An electronics box is cast into the side of a robot. Its lid also carries the two circuit boards, so that they come out with it.

Datum: the middle of the opening, y downward.
- Opening: 144 x 168 mm. Round it lies a foam gasket, 184 x 208 mm, held at its right squeeze by washers.
- M6 threads in the box: (±80, ±92) and (±82, 0).
- The boards' near faces lie 12 mm behind the lid's outer face. Their M3 holes are at (±61, 20), (±61, -74), (±61, 72), (±61, 36) and (0, 36).
- Six push buttons on the lower board, at x = ±9, ±27, ±45 and y = 47, must be pressed by finger with the lid shut. A rubber sheet will be stuck over them outside, so nothing may stand proud there.
- Dust and splash water.
- 60 a year.

Everything this lid does can be done in one flat sheet, so it is laser-cut with no folds and then powder coated.

The sheet is DC01, 2 mm thick. Soft steel lets self-clinching standoffs be pressed in from outside. They end flush outside, so the rubber sheet can lie over them. Their threads are open to the outside, so the boards' M3 screws are set in thread locker, which also seals them. Their nine holes are 4.2 mm.

The outline is 180 x 204 mm, 2 mm inside the gasket on every side, so a misplaced lid does not overhang it. It covers the opening by 18 mm all round. Six holes of 6.6 mm take the M6 screws.

The button holes are 15 mm, wide enough for a fingertip to press through the rubber. At a spacing of 18 mm they leave 3 mm of metal between them, which keeps neighbouring buttons apart.

The model, in OpenSCAD:

```openscad
// Box cover.

$fn = 96;
eps = 0.1;

CLEARANCE = 6.6;  // M6, ISO 273
BOX_SIZE = [184, 208];
BOX_COVER_T = 2;
BOX_BOLTS = concat(corners(80, 92), [[82, 0], [-82, 0]]);
MEASURE_AT = [0, -27];
MEASURE_HOLES = corners(61, 47);
BRAKE_AT = [0, 54];
BRAKE_HOLES = concat(corners(61, 18), [[0, -18]]);
BUTTONS = [for (k = [0:5]) [18 * k - 45, -7]];

function corners(x, y) = [[x, y], [-x, y], [-x, -y], [x, -y]];

// A rounded rectangle.
module oblong(w, h, r) {
    offset(r = r)
        square([w - 2 * r, h - 2 * r], center = true);
}

module cut_out(at, d) {
    for (p = at)
        translate([p[0], p[1], -eps])
            cylinder(d = d, h = BOX_COVER_T + 2 * eps);
}

difference() {
    linear_extrude(BOX_COVER_T)
        oblong(BOX_SIZE[0] - 4, BOX_SIZE[1] - 4, 12);
    cut_out(BOX_BOLTS, CLEARANCE);
    // self-clinching standoffs
    translate(MEASURE_AT) cut_out(MEASURE_HOLES, 4.2);
    translate(BRAKE_AT) {
        cut_out(BRAKE_HOLES, 4.2);
        cut_out(BUTTONS, 15);
    }
}
```
